- This is the body-side half of a toy robot's right arm. It carries the arm on the body and helps to hold a gun.
- Datum: shoulder axis; y outward from the robot's middle, x rearward, z up, arm hanging.
- Body wall: y 28.9 to 31.3, hole 16.4 mm, split upright through the axis.
- Trim ring on the arm: bore 20.2 mm, y 31.9 to 33, slipped on from the body side.
- Pivot: 6.4 mm stem along the axis.
- Outer arm half: meets at y 36; shoulder radius 15, arm 19.4 wide, elbow z -36, forearm 42 degrees forward, ending in a fist that reaches 41 mm from the elbow. It has bosses for 2.3 mm tapping screws at (0, -14) and (-21.9, -63.3).
- Gun grip: 10 x 6.6 mm, y 36.1 to 42.7, pointing rearward and 34 degrees down. A 4 mm pin from the outer half crosses it at (-15.7, -54.2).
- Elbow cover: 2.4 mm pegs at (0, -25) and (-2, -38).
- Two 0.8 mm leads pass from body to gun.
- The gun may be pulled with 70 N.
- 100,000 a year.

The gun's pull acts at y 39.4, 9.3 mm outside the middle of the body wall, and bends the hub with 70 x 9.3 = 650 N mm. A hollow hub of 16 mm, bored to about 12.8 mm, takes that at just under 3 MPa and leaves room for the leads.

The body wall is split, so the hub can have a fixed groove: 3.0 mm wide round a 2.4 mm wall. Its flanges take a pull or push from the side. The inner flange stays under 19.9 mm, so the trim ring slips over it onto the 20 mm outer one.

The hub's end has a 6.7 mm hole for the stem and a 2 mm hole beside it for the leads. In the fist, two rails support the grip's side, and a pad with a 4.15 mm hole takes the far end of the cross pin. A lip 1.2 mm high keys into the other half. The screw heads are 1.85 mm high and sit in wells: at the shoulder the well is 2.0 mm deep and sinks the head under the trim ring, in the fist it is 1.4 mm deep and the head stands 0.45 mm out.

ABS is moulded with a main wall of 1.5 mm; two slides form the groove.

The model, in CadQuery:

```python
"""Right arm inner."""

import math
import cadquery as cq

THIN = 1.5
DRAFT, PIN_DRAFT = 1, 0.6
CLEAR = 2.5
WELL = 4.8
WELL_BOSS = 7.4
SHOULDER_Z = 116.5
SHOULDER_W = 31.3
SHOULDER_WALL, HUB_D, HUB_FLANGE, HUB_END = 2.4, 16, 20, 26.1
CUFF_PEGS = [(0, -25), (-2, -38)]
PEG_D = 2.4
ARM_POSE = {"left": 11, "right": 19}
ARM_IN, ARM_SEAM, ARM_R, ARM_W = 33, 36, 15, 9.7
ELBOW_Z = -36
ELBOW_BEND = 42
WRIST = 12.5
KNUCKLE = 30
FIST = [(WRIST + 0.2, 9.9), (21, 12.9, 4), (KNUCKLE, 11.6, 3), (41, 7, 1.5), (40.6, -9.6, 2.5), (32, -12.2, 12), (20, -12.4, 8), (WRIST + 0.2, -10)]
GUN_AT = (-65.8, 39.4, 74.7)
GUN_DIP = 37
GUN_SOLE = -10.4
GRIP_X0, GRIP_X1, GRIP_W, GRIP_END, GRIP_PIN, GRIP_PIN_D = 19, 29, 3.3, -28.5, (24, -23.5), 4
STEM_D = 6.4
LEAD_R = 5.3


def sin(degrees):
    return math.sin(math.radians(degrees))


def cos(degrees):
    return math.cos(math.radians(degrees))


def tan(degrees):
    return math.tan(math.radians(degrees))


def rect(u0, u1, v0, v1):
    return [(u0, v0), (u1, v0), (u1, v1), (u0, v1)]


def across(half):
    """An outline from its half: each point and its mirror image across the second axis."""
    return [*half, *[(-p[0], *p[1:]) for p in reversed(half)]]


def corners(points):
    """Each corner with its radius and the directions of the edges into it and out of it."""
    spots = [cq.Vector(p[0], p[1]) for p in points]
    for k, p in enumerate(points):
        yield spots[k], p[2] if len(p) > 2 else 0, (spots[k] - spots[k - 1]).normalized(), (spots[(k + 1) % len(spots)] - spots[k]).normalized()


def winding(points):
    return math.copysign(1, sum(a[0] * b[1] - a[1] * b[0] for a, b in zip(points, [*points[1:], points[0]])))


def inset(points, wall):
    """The outline moved inward by wall."""
    out, turn = [], winding(points)
    for spot, r, into, away in corners(points):
        moved = spot + cq.Vector(0, 0, 1).cross(into + away) * (turn * wall / (1 + into.dot(away)))
        left = r and r - wall * math.copysign(1, turn * into.cross(away).z)
        out.append((moved.x, moved.y, left if left > 0.4 else 0))
    return out


def outline(points, level):
    """A wire square to y at level, from corner points (x, z); a third number rounds that corner."""

    def place(p):
        return cq.Vector(p.x, level, p.y)

    ends, edges = [], []
    for spot, r, into, away in corners(points if winding(points) > 0 else points[::-1]):
        half = into.getAngle(away) / 2
        reach = r * math.tan(half)
        middle = place(spot + (away - into).normalized() * (r * (1 / math.cos(half) - 1))) if r else None
        ends.append((place(spot - into * reach), middle, place(spot + away * reach)))
    for before, (first, middle, last) in zip([ends[-1], *ends], ends):
        if (first - before[2]).Length > 1e-6:
            edges.append(cq.Edge.makeLine(before[2], first))
        elif edges:
            first = edges.pop().startPoint()  # corners whose arcs meet lie on one circle
        if middle is not None:
            edges.append(cq.Edge.makeThreePointArc(first, middle, last))
    return cq.Wire.assembleEdges(edges)


def pad(points, start, end, angle=DRAFT):
    """An outline square to y, carried from start to end, narrowing by the draft angle."""
    far = inset(points, abs(end - start) * tan(angle))
    return cq.Workplane(obj=cq.Solid.makeLoft([outline(points, start), outline(far, end)], True))


def post(centre, d, start, end):
    """A boss, pin or hole along y."""
    return cq.Workplane("XZ", origin=(centre[0], start, centre[1])).circle(d / 2).extrude(start - end)


def turned(points):
    """A half section of (place along the axis, radius) revolved about the y axis."""
    return cq.Workplane("YZ").polyline(points).close().revolve(360, (0, 0, 0), (1, 0, 0))


def forearm(points):
    """Points given along the forearm from the elbow, and up from its middle."""
    return [(-p[0] * sin(ELBOW_BEND) - p[1] * cos(ELBOW_BEND), ELBOW_Z - p[0] * cos(ELBOW_BEND) + p[1] * sin(ELBOW_BEND), *p[2:]) for p in points]


def limb_outline():
    """Shoulder, upper arm and forearm."""
    kink, flank = ARM_W * tan(ELBOW_BEND / 2), ARM_R * tan(15)
    waist = -flank - (ARM_R - ARM_W) / tan(30)
    shoulder = across([(ARM_W, waist, 20), (ARM_R, -flank, ARM_R), (ARM_R, ARM_R, ARM_R)])
    return [*shoulder, (-ARM_W, ELBOW_Z + kink, 2.5), *forearm([(18.5, ARM_W), (18.5, -ARM_W)]), (ARM_W, ELBOW_Z - kink, 8)]


def arm_screws():
    """Each screw's place, and the level of its head's seat."""
    return [(forearm([(35, -2)])[0], ARM_IN + 1.4), ((0, -14), ARM_IN + 2)]


def gun_place(shape):
    """A shape of the gun, moved into the frame of the right arm."""
    return (
        shape.rotate((0, 0, 0), (0, 1, 0), -GUN_DIP)
        .translate(GUN_AT)
        .translate((0, 0, -SHOULDER_Z))
        .rotate((0, 0, 0), (0, 1, 0), -ARM_POSE["right"])
    )


def grip_notch():
    """The way for the gun's grip into the fist."""
    return gun_place(pad(rect(GRIP_X0 - 0.15, GRIP_X1 + 0.15, GRIP_END - 0.3, GUN_SOLE + 2), ARM_SEAM - GUN_AT[1], GRIP_W + 0.1, PIN_DRAFT))


def grip_rails(start, end):
    """Two ribs on a wall of the fist, on which a side of the grip lies."""
    middle = (GRIP_END + GUN_SOLE - 0.2) / 2
    return gun_place(
        cq.Workplane("XZ", origin=(0, start, 0))
        .pushPoints([(GRIP_X0 + 0.8, middle), (GRIP_X1 - 0.8, middle)])
        .rect(1.2, GUN_SOLE - GRIP_END - 2.2)
        .extrude(start - end)
    )


def arm_room(wall, start, end):
    return pad(inset(limb_outline(), wall), start, end).union(pad(inset(forearm(FIST), wall), start, end))


def hub_room():
    r, end = (HUB_D - 3.1) / 2, HUB_END + 2.2
    return turned([(ARM_SEAM, 0), (ARM_SEAM, r), (end, r - (ARM_SEAM - end) * tan(PIN_DRAFT)), (end, 0)])


def bore_section(d, start, end):
    """A plain bore with a lead-in at its start."""
    way = math.copysign(1, end - start)
    return [(start, 0), (start, d / 2 + 0.3), (start + 0.3 * way, d / 2), (end, d / 2), (end, 0)]


floor, r, flange, inside = ARM_IN + THIN, HUB_D / 2, HUB_FLANGE / 2, SHOULDER_W - SHOULDER_WALL - 0.4
hub = [(ARM_IN, 0), (ARM_IN, flange), (SHOULDER_W + 0.2, flange), (SHOULDER_W + 0.2, r), (inside, r), (inside, flange - 0.1), (HUB_END, flange - 0.2), (HUB_END, 0)]

limb = pad(limb_outline(), ARM_SEAM, ARM_IN).faces("<Y").edges().fillet(1)
fist = pad(forearm(FIST), ARM_SEAM, ARM_IN).faces("<Y").edges().fillet(1)
half = limb.union(fist)
half = half.union(arm_room(THIN + 0.1, floor, ARM_SEAM + 1.2)).union(turned(hub))  # lip and hub
half = half.cut(arm_room(THIN + 1.2, ARM_SEAM + 1.2, floor)).cut(hub_room())

for at, seat in arm_screws():
    half = half.union(post(at, WELL_BOSS - 0.6, floor - 0.2, seat + 1.2))
for at, seat in arm_screws():
    half = half.cut(post(at, WELL, ARM_IN - 1, seat)).cut(post(at, CLEAR, ARM_IN - 1, seat + 1.2))

half = half.cut(turned(bore_section(STEM_D + 0.3, HUB_END + 2.2, HUB_END)))
for at in CUFF_PEGS:
    half = half.cut(post(at, PEG_D + 0.1, ARM_IN - 2, ARM_IN + 2))

(x, z), low, high = GRIP_PIN, floor - GUN_AT[1], -GRIP_W - 0.1
half = half.cut(grip_notch()).cut(post((0, -LEAD_R), 2, HUB_END, HUB_END + 2.2))  # way for the gun's leads
pin_seat = (
    cq.Workplane("XZ", origin=(x, low, z))
    .rect(GRIP_X1 - GRIP_X0 - 1, 6.6)
    .extrude(low - high)
    .cut(post((x, z), GRIP_PIN_D + 0.15, low, high))
)
half = half.union(grip_rails(low, high)).union(gun_place(pin_seat))

result = half
```
